Design the lid for the round junction box at the end of a conveyor drum motor. Electricians take it off to connect a 480 V cable, then close it again.

The box has a flat rim, 88 mm outside and 72 mm inside, with four M4 holes tapped 9 mm deep on an 80 mm circle, 90 degrees apart. A soft gasket of the same outline lies on the rim and is 1.6 mm thick once squeezed. The lid has to press it evenly all round, between the screws as well. Terminals and leads stay below the rim.

From the rim outward there is 22 mm of room for gasket, lid and screw heads together.

The plant foams and hoses the box every night. We need IP66, in rooms from -25 to 40 °C, and allow no paint or plating. Plan for 1,000 lids a year.

A plain disc does this job. It is 88 mm across, flush with the box, and flat underneath so that it bears on all but the outer 0.5 mm of the gasket.

The thickness matters most between the screws, which stand 80 × sin 45° = 57 mm apart. There the gasket pushes back and only the lid's stiffness holds it down. Stiffness grows with the cube of thickness, so 5 mm is 4.6 times as stiff as 3 mm. With the squeezed gasket it takes up 6.6 mm of the 22 mm, which leaves ample room for screw heads. An M4 x 12 screw still reaches 12 - 6.6 = 5.4 mm into the box, short of the bottom of its hole.

The four holes are 4.5 mm, which gives the screws 0.25 mm of room all round. Both rims have a 0.5 mm chamfer, so no sharp edge meets the electrician's hands.

I use 304, which takes the nightly wash without a coating. The disc is turned and parted from bar, then drilled; 1,000 a year need no special tool. IP66 is to be tested on the closed box.

The model, in FreeCAD:

```python
"""Box cover."""

from math import cos, radians, sin

import FreeCAD as App
import Part
from FreeCAD import Vector

EDGE = 0.5
CLEAR = {4: 4.5, 5: 5.5, 6: 6.6}  # clearance holes
BOX_D = 88
LID_T = 5
LID_SCREW = 4
LID_SCREW_R = 40
LID_ANGLES = (45, 135, 225, 315)


def polar(r, angle):
    return Vector(r * cos(radians(angle)), r * sin(radians(angle)), 0)


def circle_of(r, angles):
    return [polar(r, a) for a in angles]


lid = Part.makeCylinder(BOX_D / 2, LID_T)
lid = lid.makeChamfer(EDGE, [e for e in lid.Edges if isinstance(e.Curve, Part.Circle)])

holes = [Part.makeCylinder(CLEAR[LID_SCREW] / 2, LID_T, p) for p in circle_of(LID_SCREW_R, LID_ANGLES)]
lid = lid.cut(holes)

result = lid
Part.show(result)
```
